- Upright pin that joins a caster's fork to its swivel bearings, on a field robot.
- Datum: top face of the fork's crown plate, z up, mm.
- Crown plate: 10 thick, centre hole 30.4, six M8 clearance holes on a 68 circle, screwed from below.
- Lower bearing 30206 (bore 30): its cone's underside at z 88. Upper bearing, the same type: its cone's top at z 178.25.
- Shaft seal for a 40 shaft, from z 77 to z 84.
- Self-locking slotted round nut M25 x 1.5, 9 high, sets both bearings from above; it needs no groove in the pin.
- Load: 2.4 kN on the wheel, bumps included, 255 behind the pin's axis.
- The fork must come off without disturbing the bearings.
- Mud below the seal. 10 a year.

Because the fork has to come off alone, the pin ends in a flange with six tapped M8 holes instead of being welded to the crown. The flange is 90 mm across and 12 mm thick, and a 30 mm pilot centres it in the plate.

Above it the pin is 40 mm thick, which is also the seal's running surface, up to the shoulder at z 88 that carries the lower cone. A 4 mm radius eases the step at the flange.

The bending moment is 2.4 kN x 0.255 m = 612 Nm, and the thinnest place that sees it is the 30 mm seat at the lower bearing: 612,000 / 2,650 = 231 MPa. Quenched and tempered 42CrMo4 yields at about 650 MPa and takes that, provided the shoulder's corner is rounded: with a 0.8 mm radius the notch raises the stress about 2.3 times, to 530 MPa. A sharp corner, 0.2 mm or less off the tool, would raise it over three times, to 700 MPa or more, which is past yield. So the corner has the 0.8 mm radius; the cone's own 1 mm corner clears it.

The lower seat is 30.02 mm, a tight fit. The upper is 29.98 mm, so its cone can slide as the nut sets the play. That seat stops 4 mm below the cone's top, so the nut always presses on the cone. The pin is turned, and both seats and the seal's running surface are ground in one chucking to run true and to spare the seal's lip.

CAD program (OpenSCAD, mm):

```openscad
// Kingpin.

$fn = 96;

EDGE = 0.5;  // chamfer on turned edges
RAIL = 100;
REAR_RAIL_Z = 775;
HOUSING_Z = REAR_RAIL_Z - RAIL / 2;
TAPER_WIDTH = 17.25;
TAPER_CONE = 16;
CUP_ZS = [26.25, 82];
SEAL_BORE = 40;
CROWN_Z = 646;
KINGPIN_FLANGE_D = 90;
KINGPIN_FLANGE_T = 12;
KINGPIN_CIRCLE = 68;
KINGPIN_PILOT_D = 30;
KINGPIN_PILOT = 6;
KINGPIN_SHOULDER = HOUSING_Z + CUP_ZS[0] - TAPER_WIDTH - CROWN_Z;
KINGPIN_NUT_Z = HOUSING_Z + CUP_ZS[1] + TAPER_WIDTH - CROWN_Z;
KINGPIN_SEATS = [30.02, 29.98];
KINGPIN_CORNER_R = 0.8;  // at the lower seat's shoulder, under the cone's own 1 mm corner
KINGPIN_THREAD = 25;
KINGPIN_WAIST = KINGPIN_SHOULDER + TAPER_CONE + 1;
KINGPIN_SEAT_END = KINGPIN_NUT_Z - 4;
KINGPIN_LENGTH = KINGPIN_NUT_Z + 12;
eps = 0.1;

// Chamfered corners of a section, at the low and the high end of a diameter.
function low_chamfer(d, z, c) = [[d / 2 - c, z], [d / 2, z + c]];
function high_chamfer(d, z, c) = [[d / 2, z - c], [d / 2 - c, z]];

// Inner corner of radius r, from the shoulder at z up onto the diameter d.
function corner(d, z, r, n = $fn / 4) =
    [for (i = [0:n]) let (a = 270 - 90 * i / n) [d / 2 + r + r * cos(a), z + r + r * sin(a)]];

module pin() {
    rotate_extrude()
        polygon(concat(
            [[0, -KINGPIN_PILOT]],
            low_chamfer(KINGPIN_PILOT_D, -KINGPIN_PILOT, EDGE),
            [[KINGPIN_PILOT_D / 2, 0]],
            low_chamfer(KINGPIN_FLANGE_D, 0, EDGE),
            high_chamfer(KINGPIN_FLANGE_D, KINGPIN_FLANGE_T, EDGE),
            corner(SEAL_BORE, KINGPIN_FLANGE_T, 4),
            high_chamfer(SEAL_BORE, KINGPIN_SHOULDER, 2 * EDGE),
            corner(KINGPIN_SEATS[0], KINGPIN_SHOULDER, KINGPIN_CORNER_R),
            [[KINGPIN_SEATS[0] / 2, KINGPIN_WAIST], [KINGPIN_SEATS[1] / 2, KINGPIN_WAIST]],
            high_chamfer(KINGPIN_SEATS[1], KINGPIN_SEAT_END, EDGE),
            [[KINGPIN_THREAD / 2, KINGPIN_SEAT_END]],
            high_chamfer(KINGPIN_THREAD, KINGPIN_LENGTH, 2 * EDGE),
            [[0, KINGPIN_LENGTH]]
        ));
}

difference() {
    pin();
    for (i = [0:5])
        rotate([0, 0, i * 60])
            translate([KINGPIN_CIRCLE / 2, 0, -eps])
                cylinder(d = 8, h = KINGPIN_FLANGE_T + 2 * eps);  // M8
}
```
